Users of a wet outdoor rover change its battery by hand, and the pack must stay put when the rover tips over: 142 x 50 x 30 mm and 0.48 kg, sliding in from the left across a flat deck 160 mm wide. From the deck's centreline and the pack's own long axis, the deck has M3 threads at x -54 and 42, 12 mm to either side; a 20 x 14 x 6 mm foam pad goes behind the pack's inner end, and a 20 mm strap, 1.5 thick, must tie the pack down at x 0. The pack's spare balance plug, 14.8 x 7.75 x 5.7 mm, needs a parking place away from the wheel on the left. We make 80 a year.

A catch, a strap bridge and a plug pocket in one piece call for printing, and PA12 bends well enough for the catch. It is printed on its base, so that the catch bends along the layers.

The walls are 2.2 mm, with 1.5 mm of room beside the pack and 1.2 above, and the mouth flares to guide it in. Lips hold it down. Two runners 1.4 mm high carry it over the countersunk screw heads.

The pad is squeezed from 6 to 4.2 mm and pushes the pack against a catch 4 mm deep, which ends at the deck's edge. Slits free the catch's tongue over about 35 mm up to the pack's end, so opening it by 4 mm strains it by 1.5 x 2.2 x 4 / 35² = 1.1 %. If it is brushed open, the strap still holds: it passes under a 1.8 mm bridge in the floor.

The balance plug snaps over a small barb in a blind pocket behind the pack.

CAD program (build123d, mm):

```python
"""Battery holder."""

import math
from build123d import *

HULL_W = 160
M3_CLEAR = 3.4
M3_SINK = 6.8
PRINT_GAP = 0.3
BATTERY, BATTERY_Y = (142, 50, 30), 82.5
HOLDER_XS, HOLDER_WALL, HOLDER_LIP, HOLDER_LIP_T = (-72, 58), 2.2, 4, 1.6
HOLDER_PLAY, HOLDER_FLARE, RUNNER, CATCH = (1.5, 1.2), 1.2, (9, 1.4), 4  # room beside and above the pack, which slides in freely
PACK_STRAP = (20, 1.5)
BRIDGE_T = 1.8
BRIDGE_R = 0.8
GRIP_GAP = 4.2
BALANCE_PLUG, PARK_X, PARK_XS, PARK_WALL = (14.8, 7.75, 5.7), 63, (54, 72), 1.2  # five-way JST XH (XHP-5), parked in a blind pocket behind the pack
BARB_L, BARB_W, BARB_H, BARB_SLIT = 2.2, 6, 0.65, 1  # slopes both ways, so that the plug goes in and comes out by hand
RUNNER_YS = (BATTERY_Y - 12, BATTERY_Y + 12)  # runners carry the pack over the screws' heads
HOLDER_HOLES = [(x, y) for x in (-54, 42) for y in RUNNER_YS]
BATTERY_X = HOLDER_XS[0] + HOLDER_WALL + GRIP_GAP
HOLDER_H = HOLDER_WALL + RUNNER[1] + BATTERY[2] + HOLDER_PLAY[1] + HOLDER_LIP_T
PARK = (PARK_X, BATTERY[1] / 2 + 1 + PARK_WALL, HOLDER_H - PARK_WALL - PRINT_GAP - BALANCE_PLUG[2])  # in the holder, the plug's lower front edge
UP = (Align.CENTER, Align.CENTER, Align.MIN)
SIDES, CUT = (-1, 1), Mode.SUBTRACT

(x0, x1), (length, wide, high) = HOLDER_XS, BATTERY
front, back, top = -wide / 2 - HOLDER_PLAY[0], wide / 2, HOLDER_H - HOLDER_LIP_T
tip, tongue_z, tongue_h, gap, bed = BATTERY_X + length, 15, 20, PACK_STRAP[0] + 2, HOLDER_WALL + RUNNER[1]
pocket = (BALANCE_PLUG[0] + 2 * PRINT_GAP, BALANCE_PLUG[1] + BARB_L, BALANCE_PLUG[2] + PRINT_GAP)
with BuildPart() as holder:
    with BuildSketch():
        with Locations((x0, front - HOLDER_WALL)):
            RectangleRounded(x1 - x0, back - front + 2 * HOLDER_WALL, 1.5, align=Align.MIN)
    extrude(amount=HOLDER_H)
    with Locations((x0 + HOLDER_WALL, front, HOLDER_WALL)):
        Box(length, back - front, top - HOLDER_WALL, align=Align.MIN, mode=CUT)
    with BuildSketch(Plane.XY.offset(top)):
        with Locations((x0 + HOLDER_WALL, (front + back) / 2)):
            RectangleRounded(length, back - front - 2 * HOLDER_LIP, 3, align=(Align.MIN, Align.CENTER))
    extrude(amount=HOLDER_LIP_T, mode=CUT)
    with Locations(*[(x0, y - BATTERY_Y, HOLDER_WALL) for y in RUNNER_YS]):
        Box(x1 - x0, *RUNNER, align=(Align.MIN, Align.CENTER, Align.MIN))
    with BuildSketch(Plane.YZ.offset(x1)):  # the mouth flares at 30 degrees
        with Locations(((front + back) / 2, top + HOLDER_FLARE)):
            Rectangle(back - front + 2 * HOLDER_FLARE, high + HOLDER_PLAY[1] + 2 * HOLDER_FLARE, align=(Align.CENTER, Align.MAX))
    extrude(amount=-HOLDER_FLARE / math.tan(math.radians(30)), taper=30, mode=CUT)
    with BuildSketch(Plane.XY.offset(tongue_z - tongue_h / 2)):  # catch behind the pack's end, within the deck's edge
        Polygon((tip, back), (tip, back - CATCH), (tip + 0.3, back - CATCH), (HULL_W / 2, back), (HULL_W / 2, back + HOLDER_WALL), (x1 - 4, back + HOLDER_WALL), (x1 - 4, back), align=None)
    extrude(amount=tongue_h)
    with Locations(*[(x1, back, tongue_z + s * (tongue_h + 1) / 2) for s in SIDES]):
        Box(17, HOLDER_WALL, 1, align=(Align.MAX, Align.MIN, Align.CENTER), mode=CUT)
    Box(gap, 2 * wide, HOLDER_H, align=UP, mode=CUT)  # the strap's way, and the bridge under which it passes
    with BuildSketch(Plane.YZ):
        with Locations((0, bed - BRIDGE_T / 2)):
            RectangleRounded(wide, BRIDGE_T, BRIDGE_R)
    extrude(amount=gap / 2 + 6, both=True)
    with Locations((PARK_XS[0], PARK[1] - PARK_WALL, PARK[2] - PARK_WALL)):  # pocket for the balance plug
        Box(PARK_XS[1] - PARK_XS[0], pocket[1] + PARK_WALL, pocket[2] + 2 * PARK_WALL, align=Align.MIN)
    with Locations(PARK):
        Box(*pocket, align=(Align.CENTER, Align.MIN, Align.MIN), mode=CUT)
    with BuildSketch(Plane.YZ.offset(PARK_X)):  # the barb behind the plug, on a tongue of the pocket's floor
        with Locations((PARK[1] + pocket[1], PARK[2])):
            Polygon((0, 0), (-BARB_L / 2, BARB_H), (-BARB_L, 0), align=None)
    extrude(amount=BARB_W / 2, both=True)
    with Locations(*[(PARK_X + s * (BARB_W + BARB_SLIT) / 2, PARK[1], PARK[2]) for s in SIDES]):
        Box(BARB_SLIT, pocket[1], PARK_WALL, align=(Align.CENTER, Align.MIN, Align.MAX), mode=CUT)
    with Locations(*[(x, y - BATTERY_Y, HOLDER_WALL) for x, y in HOLDER_HOLES]):
        CounterSinkHole(M3_CLEAR / 2, M3_SINK / 2, HOLDER_WALL, 90)
        Cylinder(M3_SINK / 2, RUNNER[1], align=UP, mode=CUT)

result = holder.part
```
